Five small blades cut the grass under a robotic mower. Design the rotor that carries them, given these neighbours. Heights are from the seat on the motor's hub, which faces down.

1. Hub: a 16 mm spigot below the seat, a flange out to radius 23.5 mm, and three M3 threads at radius 19 mm.
2. Blades: five, evenly spaced, with pivots at radius 68 mm. Each is 35 × 18 × 0.6 mm, with its pivot 8.4 mm from one end, and must swing full circle.
3. Each blade hangs on a shoulder screw that bears upward on the rotor 10.1 mm below the seat. Its M4 thread reaches 6 mm above that face. The blade's top is 0.3 mm below it.
4. The rotor must pass, from below, inside fixed bars that begin at radius 82.5 mm. The guard's roof is 5 mm above the seat at radius 80 mm.
5. It turns at 3,000 rpm with up to 0.56 N m; each blade pulls outward with about 19 N.
6. Owners change blades often. Wet grass, stones. 60,000 a year.

The rotor must bring the blades some 10 mm below the hub and still be light and stiff. A dished disc in glass-filled nylon, 3 mm thick, does both. It is flat at the hub, falls as a cone from radius 26 to 52 mm, and is flat again out to 80 mm, 2.5 mm inside the bars.

The outer flat lets a blade swing right round without touching. Folded back, the blade lies inside the rim, so a stone meets the disc's edge. An upstand 3 mm high round the rim and a radial rib through each pivot stiffen the flat.

Threads cut in plastic would wear out with repeated blade changes. Each pivot therefore has a boss, 12.2 mm across and 7 mm deep, with a 5.6 mm hole for a headed M4 insert melted in from above. The blade screw then draws the insert's head onto the boss, and doesn't pull it out.

The gate is at the rim beside a boss, so the melt's main fronts meet between two bosses and not at a pivot.

The model, in CadQuery:

```python
"""Blade disc. z is 0 at the underside of the blades and points up, so the seat on the hub is at z = 11."""

import math
import cadquery as cq

DEEP_DRAFT = 0.6
BLADES = 5
BLADE = (35, 18, 0.6)
BLADE_PIVOT_R = 68
DISC_R = 80
DISC_SEAT = 11
DISC_SCREW_R = 19
INSERT_D, INSERT_L = 5.6, 7


def slope(degrees):
    return math.tan(math.radians(degrees))


def boss(d, face, root):
    """A boss that is d across at its face and widens toward its root."""
    height = face - root
    return (
        cq.Workplane("XY", origin=(0, 0, root))
        .circle(d / 2 + height * slope(DEEP_DRAFT))
        .extrude(height, taper=DEEP_DRAFT)
    )


def rib(x0, x1, root, tip, thick=1.8):
    """An upright rib along x from x0 to x1, thick at its root."""
    height = tip - root
    inset = height * slope(DEEP_DRAFT)
    base = cq.Sketch().rect(x1 - x0, thick).vertices().fillet(0.4).reset()
    top = cq.Sketch().rect(x1 - x0 - 2 * inset, thick - 2 * inset).vertices().fillet(0.4).reset()
    return (
        cq.Workplane("XY", origin=((x0 + x1) / 2, 0, root))
        .placeSketch(base, top.moved(cq.Location(cq.Vector(0, 0, height))))
        .loft(ruled=True)
    )


under = BLADE[2] + 0.3
disc = (
    cq.Workplane("XZ")
    .polyline([
        (8.1, DISC_SEAT - 3),
        (26, DISC_SEAT - 3),
        (52, under),
        (DISC_R, under),
        (DISC_R - 0.15, under + 6),
        (DISC_R - 2.4, under + 6),
        (DISC_R - 2.6, under + 3),
        (52.4, under + 3),
        (26.4, DISC_SEAT),
        (8.1, DISC_SEAT),
    ])
    .close()
    .revolve(360, (0, 0, 0), (0, 1, 0))
)

mount = boss(2 * INSERT_D + 1, under + INSERT_L, under + 2).union(rib(-24, 10, under + 2.5, under + 6, 2))
mounts = cq.Workplane("XY").polarArray(BLADE_PIVOT_R, 0, 360, BLADES).eachpoint(mount.val())
inserts = (
    cq.Workplane("XY", origin=(0, 0, under - 1))
    .polarArray(BLADE_PIVOT_R, 0, 360, BLADES)
    .circle(INSERT_D / 2)  # for a headed M4 insert, 0.7 under its knurl
    .extrude(INSERT_L + 2)
)
screws = (
    cq.Workplane("XY", origin=(0, 0, DISC_SEAT - 4))
    .polarArray(DISC_SCREW_R, 90, 360, 3)
    .circle(3.3 / 2)
    .extrude(5)
)

result = disc.union(mounts).cut(inserts).cut(screws)
```
